The ball screw and rails of a vertical lift need a shield in front, and the carriage reaches round it from both sides. Millimetres from the screw axis: x forward, y sideways, z up from the pedestal.

1. Top plate: flat seat at x 41, 117.4 wide, z 367 to 384; M3 threads at y ±49, z 379.
2. Foot: flat seat at x 41, 96.4 wide, z 0 to 13; M3 threads at y ±37, z 5. The foot, not the shield, must rest on the pedestal.
3. Carriage: travels between z 28 and 347. It leaves a slot from x 39 to 46.5, between side walls at y ±61. Three screw heads, at y 0 and ±13, stand 1 into the slot from the front, to x 45.5.
4. Mounting screws at x 40, y ±63.5, heads below z 13: a hex key must turn them with the shield fitted.
5. It carries only its own weight, in dry room air.
6. Quantity: 200 a year.

The carriage passes both behind and in front of this shield, so I keep it a flat sheet. A stiffening flange folded either way would strike the carriage. It is laser cut from 5052-H32 and anodised.

- **Thickness, 3:** in the 7.5 slot this leaves 2 behind and 2.5 in front, or 1.5 where the carriage's three screw heads pass.
- **Width, 117:** it fits the top seat with 0.2 a side and clears the carriage's side walls by 2.5.
- **Narrow lower end:** below z 40 the sheet is 96 wide. That suits the foot's seat, and a key gets 15.5 from the mounting screw's axis to the sheet's edge. At full width it would get 5. The inside corners have a radius of 3.
- **Lower edge:** it ends 0.4 above the pedestal, so the foot seats on its own face.
- **Holes:** four of 3.4 for the M3 screws, all beyond the carriage's travel, so their heads are never in its way.

The part in OpenSCAD (millimetres):

```openscad
// Front cover. Its back lies on x = 0 here, which is x 41 from the screw axis; y and z are as fitted.

$fn = 96;

CLEAR_3 = 3.4;
FOOT_T = 13;
COLUMN_L = 354;
COLUMN_TOP = FOOT_T + COLUMN_L;
TOP_T = 17;
DECK = COLUMN_TOP + TOP_T;
COVER_T = 3;
COVER_W = 117;
COVER_NECK_W = 96;
COVER_NECK_H = 40;
COVER_NECK_R = 3;
COVER_PLAY = 0.4;  // in its seats, and above the foot's seating face
COVER_HOLE_EDGE = 5;
COVER_LOW_HOLES = [for (y = [-37, 37]) [y, COVER_HOLE_EDGE]];
COVER_TOP_HOLES = [for (y = [-49, 49]) [y, DECK - COVER_HOLE_EDGE]];


// A rectangle between two corners.
module span(u0, u1, v0, v1) {
    translate([u0, v0])
        square([u1 - u0, v1 - v0]);
}

module blank() {
    difference() {
        // Round the inner corners where the neck meets the shoulders.
        offset(r = -COVER_NECK_R)
            offset(delta = COVER_NECK_R)
                union() {
                    span(-COVER_W / 2, COVER_W / 2, COVER_NECK_H, DECK);
                    span(-COVER_NECK_W / 2, COVER_NECK_W / 2, COVER_PLAY, COVER_NECK_H);
                }
        for (p = concat(COVER_LOW_HOLES, COVER_TOP_HOLES))
            translate(p)
                circle(d = CLEAR_3);
    }
}

module cover() {
    rotate([90, 0, 90])
        linear_extrude(height = COVER_T)
            blank();
}

cover();
```
